Background: in a window cleaning robot a suction disc turns under the body, and the gap between them must hold 2.8 kPa of vacuum. Foam closes the gap but can't rub on the disc. A ring between foam and disc is wanted.

Requirements, with heights from the disc's flat upper face, which is acetal:

- The foam above it is 60 x 68 mm and presses with 19 N when its underside is 2 mm above the disc.
- Two ribs on the body form a groove from radius 29.8 to 34.2. They end 0.4 mm above the disc.
- The outer rib, 1.2 mm thick, has three notches, evenly spaced, 4.3 mm wide and 2 mm deep.
- The ring must not turn with the disc, which runs at 25 rpm and reverses constantly.
- Drag: at most 0.15 N m, without grease, damp or dry.
- 100,000 a year.

Low drag without grease decides the material. With a friction of 0.2, 19 N at a radius of 32 mm drags 0.12 N m, and PTFE on acetal stays within that. The pressure is only 19 N over 800 mm², so wear is slow.

PTFE doesn't melt into a mould, and the part is flat, so it is cut from 2 mm sheet. That thickness fills the space between disc and foam.

The ring runs from radius 30 to 34, like the foam, and lies loose in the groove with 0.2 mm on each side. It can follow a disc that wobbles.

Three tabs, 4 mm wide, reach out to radius 36.5 through the notches and past the rib. Each holds back about 1 N. Their corners are rounded by 0.5 mm.

The model, in build123d:

```python
"""Slip ring. Lies loose under the foam, with its tabs in the groove's notches, and is pressed on the disc with 19 N: 0.12 N m of drag."""

from build123d import *

SEAL_R = (30, 34)
SLIP_T = 2
SLIP_TABS, SLIP_TAB, SLIP_CORNER = 3, (4, 36.5), 0.5  # width and reach

with BuildPart() as ring:
    with BuildSketch():
        Circle(SEAL_R[1])
        with PolarLocations(SLIP_TAB[1] / 2, SLIP_TABS):
            RectangleRounded(SLIP_TAB[1], SLIP_TAB[0], SLIP_CORNER)
        Circle(SEAL_R[0], mode=Mode.SUBTRACT)
    extrude(amount=SLIP_T)

result = ring.part
```
